Each arm of the drone is a tube that ends in a motor housing. We want a plug there that keeps water in the tube out of the housing, and stops any tug on the leads before it reaches the connectors.

The tube is 40 mm outside and 36 mm inside. It sits in a 40.1 mm socket and stops 2 mm short of the socket's floor. Four lines pass through, placed from the tube's axis (sideways, up): a 6 mm hose at (0, 0), a 2.5 mm signal lead at (-10, 0), and 4.5 mm power leads at (9, 3) and (9, -3.5).

Folding the arm pulls the lines toward the frame, away from the housing. Pesticide, rinse water and motor heat are present. Quantity: 4,800 a year.

Sealing four lines and a tube at once calls for soft rubber, and EPDM stands water and weather. It is compression-moulded.

The body is 12 mm long and 36.5 mm across, 0.5 mm over the tube's bore, with a taper on its last 2 mm to start it. Each hole is 0.4 mm smaller than its line, so it both seals and grips. Between the two power leads 2.4 mm of rubber remains.

The lines pull toward the frame, so a flange on the housing side bears on the tube's end and the plug can't be drawn in. It is 2 mm thick, which fills the space before the socket's floor, and 40.6 mm across, so that it also seals in the socket.

The model, in CadQuery:

```python
"""Pod bung. Shuts the pod, which is the motor housing, off from the tube, and holds the leads just behind their connectors; its flange seals in the housing's socket. z = 0 is the tube's end, z runs into the tube toward the frame, and y is up"""

import cadquery as cq

SIGNAL_LEAD = 2.5
TUBE_D, TUBE_BORE = 40, 36
MOTOR_LEAD, ARM_HOSE = 4.5, 6
BUNG_L = 12
BUNG_FLANGE_T = 2
BUNG_TIGHT = 0.5
BUNG_GRIP = 0.4
LEADS = {"signal": SIGNAL_LEAD, "plus": MOTOR_LEAD, "minus": MOTOR_LEAD, "hose": ARM_HOSE}
IN_SOCKET = {"signal": (-10, 0), "plus": (9, 3), "minus": (9, -3.5), "hose": (0, 0)}  # x (sideways) and y (up) from the tube's axis
SOCKET_BORE = TUBE_D + 0.1


def half_section(*runs):
    """The face that is revolved about z, through points (radius, z)."""
    return cq.Workplane("XZ").polyline([point for run in runs for point in run]).close()


POD_BORES = [(at, LEADS[lead] - BUNG_GRIP) for lead, at in IN_SOCKET.items()]
seat = TUBE_BORE
flange = SOCKET_BORE + BUNG_TIGHT
bores = POD_BORES

r = (seat + BUNG_TIGHT) / 2
piece = half_section(
    [(0, -BUNG_FLANGE_T), (flange / 2 - 0.5, -BUNG_FLANGE_T), (flange / 2, 0), (r, 0), (r, BUNG_L - 2), (r - 1, BUNG_L), (0, BUNG_L)]
).revolve(360, (0, 0), (0, 1))
for at, d in bores:
    piece = piece.cut(cq.Workplane("XY").center(*at).circle(d / 2).extrude(BUNG_L, both=True))

result = piece
```
